- Hinge pin on which a drone's rotor arm folds down by hand for transport.
- It joins an aluminium fork, 35 mm wide with a 27.2 mm gap and 5.0 mm holes, to an aluminium knuckle, 26.8 mm wide with a 5.05 mm bore.
- The knuckle turns 90° on it. The pin must stay put in the fork through vibration.
- Load: 35 N of rotor thrust acts 248 mm from the pin, and a stop 23.5 mm above the pin takes the moment. The pin sees about 370 N.
- Nothing may stand out of the fork's sides.
- Outdoors, with damp and dust.
- 4,000 a year.

Drawn 5 mm bar already has the diameter and surface a hinge needs, so the pin is sawn a little over length, faced to 35 mm, flush with the fork, and chamfered 0.3 mm. Stainless steel 420 resists damp and can be hardened.

Shear is low: 370 N over two sections of 19.6 mm² is 9.4 MPa. Bending decides more. With the knuckle's load spread over 26.8 mm and the lugs 3.9 mm thick, the moment is about 1,640 N mm. On 12.3 mm³ that gives 133 MPa, which this steel carries easily.

A straight knurl over the last 3.5 mm raises the diameter by 0.08 mm. The plain end goes in first, through the near lug and the knuckle into the far lug, and the knurl then bites into the near lug. That holds the pin without a head, clip or screw, while the knuckle turns on the smooth part.

The model, in CadQuery:

```python
"""Fold pin."""

import cadquery as cq

FORK_W = 35
FOLD_PIN_D = 5
PIN_EDGE = 0.3
KNURL_L = 3.5
KNURL_RISE = 0.08

d = FOLD_PIN_D
long = FORK_W

r, crest, edge = d / 2, (d + KNURL_RISE) / 2, PIN_EDGE
pin = (
    cq.Workplane("XZ")
    .polyline([
        (0, 0),
        (r - edge, 0),
        (r, edge),
        (r, long - KNURL_L),
        (crest, long - KNURL_L),
        (crest, long - edge),
        (r - edge, long),
        (0, long),
    ])
    .close()
    .revolve(360, (0, 0, 0), (0, 1, 0))
)

result = pin
```
